This part joins a robot's rail, a stainless tube of 60.3 mm diameter, to a stainless foot plate whose underside lies 91.85 mm above the tube's crown. The robot's guards pass on both sides with their faces 11 mm from the rail's middle plane, and may rub along it if the robot swings. It carries up to 35 kg, and in the worst case 520 N along the rail when the robot runs into the line's end; the tunnel is wet, and 240 are needed a year.

Room beside the rail decides the thickness. A 6 mm plate leaves 8 mm to each passing guard and is stiff enough to weld without much distortion.

It is a plain rectangle, 60 mm along the rail and 91.85 high, laser-cut from stainless 304 so that it welds to tube and foot and needs no coating in the wet. Its edges are deburred after cutting, since the guards may rub on them.

The 60 mm width faces the only large load. If one hanger took all 520 N at the rail's centre, 122 mm below the foot, the moment would be 63 N m. On a section modulus of 6 x 60² / 6 = 3600 mm³ that is 18 MPa. The weight adds about 1 MPa.

CAD program (build123d, mm):

```python
"""Hanger. Stands on the rail's crown."""

from build123d import *

RAIL_D = 60.3
RAIL_Z = 178
FOOT_Z = 300
HANGER_T = 6
HANGER_W = 60
HANGER_H = FOOT_Z - RAIL_Z - RAIL_D / 2


def block(x0, x1, y0, y1, z0, z1, mode=Mode.ADD):
    with Locations(((x0 + x1) / 2, (y0 + y1) / 2, (z0 + z1) / 2)):
        Box(abs(x1 - x0), abs(y1 - y0), abs(z1 - z0), mode=mode)


with BuildPart() as hanger:
    block(-HANGER_T / 2, HANGER_T / 2, -HANGER_W / 2, HANGER_W / 2, 0, HANGER_H)

result = hanger.part
```
